A finger-sized button tops the latching power switch of a toy drone, and it is also the emergency stop. All heights are from the circuit board's top face. The switch body is 5.8 mm square and 7 mm high. Its stem, 2.8 mm square, ends at 10 mm, travels 2 mm down under about 2 N and latches at 1.3 mm; the switch's own spring lifts it. The cover above has its underside at 9.3 mm and its outer face at 10.2 mm, with a 9.6 mm hole on the stem's axis that opens at 45° to 10.5 mm below. That outer face is the floor of a 12 mm round recess, whose rim rises about 0.4 mm at the sides and 1.3 mm in front and behind. The button must not fall out through that hole, and must show by its height whether the craft is on. A tube beside the switch leaves a radius of 6.1 mm free. Dry use; 100,000 a year.

The button must ride on the stem, stay behind the cover and clear the switch at full travel. I mould it in ABS, parted under its flange.

The head is 9 mm across, which leaves 0.3 mm all round in the hole. An 11.6 mm flange keeps it in. It rests 0.35 mm under the cover so that the switch, not the cover, sets the rest height. A 45° shoulder follows the hole's countersink and meets it first, so the play is 0.3 mm.

Inside, two crossed ribs meet over the stem. A 2.74 mm square cut in them grips the 2.8 mm stem on four short faces, which takes less force than a full socket would. A 6.1 mm square pocket lets the flange pass down round the switch, with 0.05 mm left above the switch body at the end of travel.

The domed top stands 1.2 mm proud of the recess's floor when off, about level with the rim in front and behind, and sinks just below that floor when latched, so a thumb can feel the state.

The model, in build123d:

```python
"""Power button. Origin on the top of its flange, 8.95 mm above the board's top face when off. BUTTON_SEAT, BUTTON_TOP, BUTTON_Z and BOARD_Z count from a level 4.4 mm below that face. The flange keeps the button behind the cover. Four ribs grip the switch's stem, and the flange passes down round the switch."""

import math
from build123d import *

BUTTON_TRAVEL = 2
BUTTON_PLAY = 0.35  # from flange to cover; the shoulder meets the countersink after 0.3
WALL = 0.92
DRAFT = 0.75
SLOPE = math.tan(math.radians(DRAFT))
BUTTON_D = 9
BUTTON_SEAT = 13.7
BUTTON_TOP = 15.8
BUTTON_FLANGE = 11.6
BUTTON_Z = BUTTON_SEAT - BUTTON_PLAY
BOARD_T = 0.8
BOARD_Z = 3.6
BOARD_TOP = BOARD_Z + BOARD_T
SWITCH_W = 5.8
SWITCH_H = 7
SWITCH_OUT = 10
STEM = 2.8
STEM_GRIP = 0.06
SUB = Mode.SUBTRACT


def inset(points, by):
    """A polygon moved inward, with sharp corners."""
    sides = list(zip(points, points[1:] + points[:1]))
    turn = math.copysign(1, sum(a[0] * b[1] - b[0] * a[1] for a, b in sides))
    inward = [Vector(a[1] - b[1], b[0] - a[0]).normalized() * turn for a, b in sides]
    moved = [Vector(p) + (m + n) * (by / (1 + m.dot(n))) for p, m, n in zip(points, inward[-1:] + inward, inward)]
    return [(p.X, p.Y) for p in moved]


def rectangle(x0, x1, y0, y1):
    return [(x0, y0), (x1, y0), (x1, y1), (x0, y1)]


def stepped(points, *levels):
    """One outline lofted through levels (z, inset), with flat faces."""
    rims = [[(x, y, z) for x, y in inset(points, by)] for z, by in levels]
    sides = [[a[k - 1], a[k], b[k], b[k - 1]] for a, b in zip(rims, rims[1:]) for k in range(len(points))]
    return Solid(Shell([Face(Wire.make_polygon(corners)) for corners in (rims[0], *sides, rims[-1])])).fix()


def drafted(points, z0, z1, slope=SLOPE):
    """An outline at z0, drawn to z1; it narrows on the way, or widens if slope is negative."""
    return stepped(points, (z0, 0), (z1, abs(z1 - z0) * slope))


def centred(at, long, wide):
    return rectangle(at[0] - long / 2, at[0] + long / 2, at[1] - wide / 2, at[1] + wide / 2)


top, seat, clear = (z - BUTTON_Z for z in (BUTTON_TOP, BOARD_TOP + SWITCH_OUT, BOARD_TOP + SWITCH_H + BUTTON_TRAVEL + 0.05))
r, rim = BUTTON_D / 2, BUTTON_FLANGE / 2
with BuildPart() as button:
    with BuildSketch(Plane.XZ):
        with BuildLine():
            Polyline((r - 0.05, top - 0.4), (r, 0.8), (r + 0.8, 0), (rim, 0), (rim, -WALL), (r - WALL, -WALL), (r - WALL - 0.05, top - 1.3), (0, top - WALL), (0, top))
            TangentArc((0, top), (r - 0.05, top - 0.4), tangent=(1, 0))
        make_face()
    revolve()
    with BuildSketch(Plane.XY.offset(clear)):
        Rectangle(BUTTON_D - 1, WALL)
        Rectangle(WALL, BUTTON_D - 1)
    extrude(amount=top - 0.7 - clear)
    add([drafted(centred((0, 0), size, size), z, -2, 0) for size, z in ((SWITCH_W + 0.3, clear), (STEM - STEM_GRIP, seat))], mode=SUB)

result = button.part
```
